The user's palm meets a sauce pump here, hundreds of times a day.

- Sits on a 12 mm steel rod that ends in a shoulder and an M8 stud 13 mm long. It is screwed off by hand for washing, so the thread must last.
- At the end of each press its lower face lands on a flat plastic ring with a 12.3 mm hole, round the rod. This is the stop.
- Palm force up to 150 N, straight or slanted.
- A fixed upright tube stands in front, its near face 48 mm from the rod's axis. Fingers must not be caught against it.
- No openings that collect sauce; water up to 60 °C.
- Make 3,000 a year.

A palm wants a broad, smooth dome, so the knob is 45 mm across and 37 mm high. That leaves 25 mm between its rim and the upright tube for fingers.

It is solid phenolic, compression moulded: a thick section would sink and void in an injected thermoplastic, and phenolic stands hot water. The mould parts at the lower edge of the rim. Above that the rim has draft and the dome opens; below it a shallow cone and a tapered stem draw the other way, so no core is needed.

Phenolic threads chip with daily use, so a blind brass M8 insert, 12 mm across and 18 mm long, is moulded in. Its waist keeps it from pulling out, and its thread is 15 mm deep for the 13 mm stud.

The stem ends 16.5 mm across with a 1 mm rounded edge. It lands on the stop round the hole with about 2.5 MPa.

The part in FreeCAD (millimetres):

```python
"""Knob."""

import math

import FreeCAD as App
import Part
from FreeCAD import Vector

KNOB_D, KNOB_TOP_D, KNOB_H, KNOB_RIM, KNOB_RIM_Z = 45, 44.5, 37, 4, 19
STEM_D, STEM_TOP_D, STEM_H = 16.5, 26.5, 15
INSERT_D, INSERT_H, INSERT_WAIST = 12, 18, 10.5


def make_insert():
    # Blind brass insert with a waist, for moulding in
    # The knurl on its two bands is left off
    band = Part.makeCylinder(INSERT_D / 2, INSERT_H * 0.4)
    waist = Part.makeCylinder(INSERT_WAIST / 2, INSERT_H)
    upper_band = band.translated(Vector(0, 0, INSERT_H * 0.6))
    return waist.multiFuse([band, upper_band]).removeSplitter()


r, top = KNOB_TOP_D / 2, KNOB_RIM_Z + KNOB_RIM
dome = (r**2 + (KNOB_H - top) ** 2) / (2 * (KNOB_H - top))
half_angle = math.asin(r / dome) / 2
dome_mid = Vector(dome * math.sin(half_angle), 0, KNOB_H - dome + dome * math.cos(half_angle))

outline = Part.makePolygon([
    Vector(0, 0, KNOB_H),
    Vector(0, 0, 0),
    Vector(STEM_D / 2, 0, 0),
    Vector(STEM_TOP_D / 2, 0, STEM_H),
    Vector(KNOB_D / 2, 0, KNOB_RIM_Z),
    Vector(r, 0, top),
])
dome_arc = Part.Arc(Vector(r, 0, top), dome_mid, Vector(0, 0, KNOB_H)).toShape()
profile = Part.Face(Part.Wire(outline.Edges + [dome_arc]))
knob = profile.revolve(Vector(0, 0, 0), Vector(0, 0, 1), 360)

# Both ends of the stem
stem_ends = [
    e for e in knob.Edges
    if len(e.Vertexes) == 1 and e.Vertexes[0].Z < KNOB_RIM_Z - 1
]
knob = knob.makeFillet(1, stem_ends)
knob = knob.cut(make_insert())

result = knob
Part.show(result)
```
